Inside a potted junction box on a solar panel, this conductor joins a cell ribbon, a bypass diode and, in two boxes of three, the outgoing lead. Coordinates (mm) start at the centre of the ribbon's hole in the glass; heights at this part's underside.
- Plastic posts of 2 mm diameter: (−7.2, ±5.2) and (37, 3).
- Ribbon, 6 wide: rises at x = −3 and is soldered on top, as far as x = −9.5.
- Lead core, 2.6 thick: welded below, y = 0, x = −10 to −5.
- Diode, soldered below, by polarity: either its tab, x = 24.4 to 34.6, y = −2.9 to 7.6; or its two legs, x = 16.5 ± 3, y = 5.1 to 7.6.
- A second terminal fills x = 4.5 to 22, y = −8 to 3, and x = 22 to 39.5, y = −8 to −5. Keep 2 mm away.
- Box walls: y = ±10.7. Floor: 4.7 below.
- 17.9 A at most; at 14.3 A the diode loses 4.6 W, in an 85 °C panel.
- 3,000,000 yearly.

Heat sets the size of this terminal more than current does. It is stamped from 0.8 mm copper, which conducts both well, and tinned for soldering.

The plate has a pad for ribbon and lead, a narrow land for the diode's legs and a 15.5 × 11 mm land for its tab. With both lands, one part suits either polarity. The lands keep 2 mm from the second terminal.

The diode's 4.6 W must spread into the potting, but the flat plate has only about 330 mm² a side. I fold the long edge down into a fin over the full 49.5 mm, which adds 49.5 × 5 = 250 mm². The fin ends 3.9 mm below the plate, 0.8 mm above the floor, and 1.1 mm from the straight side wall. Its inside bend radius equals the thickness.

The fin also carries current past the narrow land: together they have 6.4 mm², so 17.9 A gives 2.8 A/mm². The 2.3 mm holes drop easily over the 2 mm posts.

The part in FreeCAD (millimetres):

```python
"""Outer terminal."""

import math
import FreeCAD as App
import Part
from FreeCAD import Vector

STRIP_T = 0.8
STRIP_R = 0.8
FIN_H = 3.9
PAD_X, PAD_END, STEP_X, PLATE_END, PLATE_Y, SPLIT_Y, CREEP = 4.5, 10, 23, 39.5, 8, 4, 2
OUTER_POSTS = [(-7.2, -5.2), (-7.2, 5.2), (37, 3)]
POST_HOLE = 2.3
WIDE, NARROW = SPLIT_Y - CREEP / 2, SPLIT_Y + CREEP / 2
OUTER_PLATE = [(-PAD_END, -PLATE_Y), (-PAD_X, -PLATE_Y), (-PAD_X, NARROW), (STEP_X + CREEP / 2, NARROW),
               (STEP_X + CREEP / 2, -WIDE), (PLATE_END, -WIDE), (PLATE_END, PLATE_Y), (-PAD_END, PLATE_Y)]
plate = OUTER_PLATE
posts = OUTER_POSTS
side = 1

left, r = plate[0][0], STRIP_R + STRIP_T

outline = Part.makePolygon([Vector(x, y, 0) for x, y in plate + plate[:1]])
strip = Part.Face(outline).extrude(Vector(0, 0, STRIP_T))
for x, y in posts:
    strip = strip.cut(Part.makeCylinder(POST_HOLE / 2, STRIP_T, Vector(x, y, 0)))


def bend_point(u, v):
    """Point of the fin profile, measured from the bend's axis."""
    return Vector(left, side * (PLATE_Y + u), v - STRIP_R)


c = math.cos(math.radians(45))
drop = STRIP_R - FIN_H
profile = Part.Wire([
    Part.Arc(bend_point(0, r), bend_point(r * c, r * c), bend_point(r, 0)).toShape(),
    Part.LineSegment(bend_point(r, 0), bend_point(r, drop)).toShape(),
    Part.LineSegment(bend_point(r, drop), bend_point(STRIP_R, drop)).toShape(),
    Part.LineSegment(bend_point(STRIP_R, drop), bend_point(STRIP_R, 0)).toShape(),
    Part.Arc(bend_point(STRIP_R, 0), bend_point(STRIP_R * c, STRIP_R * c), bend_point(0, STRIP_R)).toShape(),
    Part.LineSegment(bend_point(0, STRIP_R), bend_point(0, r)).toShape(),
])
fin = Part.Face(profile).extrude(Vector(PLATE_END - left, 0, 0))

result = strip.fuse(fin).removeSplitter()
Part.show(result)
```
